A wafer load port has a sheet-metal lower cover that a technician pushes on from the front and pulls off again. Two of these pieces, fixed for good inside the cover's front, steady its upper edge under the shelf above.

Datum: the inside face of the cover's front, and the shelf's underside.

- The cover is of 1.5 mm 5052 aluminium. Its upper edge ends 1 mm under the shelf.
- A round stud hangs from the shelf, its axis 11 mm behind the cover's inside face. Its neck is 8 mm across and 6 long; below that is a head 14 across.
- The piece engages the neck as the cover moves straight back, and must find it blind.
- The cover's foot rests on a floor plate, which carries its weight, about 2 kg; screws there set its place. This piece only keeps the top from shifting sideways, up or down.
- 800 a year.

The stud needs something that slips round its neck and can't drop past its head: an open fork, cut flat by laser. It is of 5052, like the cover, so that it can be welded in and coated with it.

At 4 mm thick, and flush with the cover's upper edge, it leaves 1 mm above and 1 mm below within the 6 mm neck. The slot is 9 wide, which gives 0.5 each side for the coat and for a cover that sits slightly off. Its round end stops 1.5 short of the neck, so the foot screws, not the studs, decide where the cover stands.

Chamfers of 3 widen the mouth to 15, so it finds the 8 mm neck unseen. The prongs reach 22 from the cover, 7 past the neck. The straight back edge, 36 long, takes the weld, and 5.5 mm of metal remains between it and the slot. The outer corners are rounded by 4.

CAD program (FreeCAD, mm):

```python
"""Cover fork. y = 0 is the inside face of the cover's front; z = 0 is the fork's underside, 5 below the shelf's."""

import FreeCAD as App
import Part
from FreeCAD import Vector

TAB = (36, 18, 4)
TAB_HOLE = 11
STUD_NECK = 8
STUD_PLAY = 1

side, mouth, gap = TAB[0] / 2, TAB[1] + 4, (STUD_NECK + STUD_PLAY) / 2
fork = Part.makeBox(2 * side, mouth, TAB[2], Vector(-side, 0, 0))
corners = [
    e for e in fork.Edges
    if e.BoundBox.ZLength > TAB[2] / 2 and e.CenterOfMass.y > mouth / 2
]
fork = fork.makeFillet(4, corners)

slot_end = TAB_HOLE - 1
lead_in = 3
sides = Part.makePolygon([
    Vector(gap, slot_end, 0),
    Vector(gap, mouth - lead_in, 0),
    Vector(gap + lead_in, mouth, 0),
    Vector(-gap - lead_in, mouth, 0),
    Vector(-gap, mouth - lead_in, 0),
    Vector(-gap, slot_end, 0),
])
bottom = Part.Arc(
    Vector(-gap, slot_end, 0), Vector(0, slot_end - gap, 0), Vector(gap, slot_end, 0)
).toShape()
slot = Part.Face(Part.Wire(sides.Edges + [bottom])).extrude(Vector(0, 0, TAB[2]))

result = fork.cut(slot).removeSplitter()
Part.show(result)
```
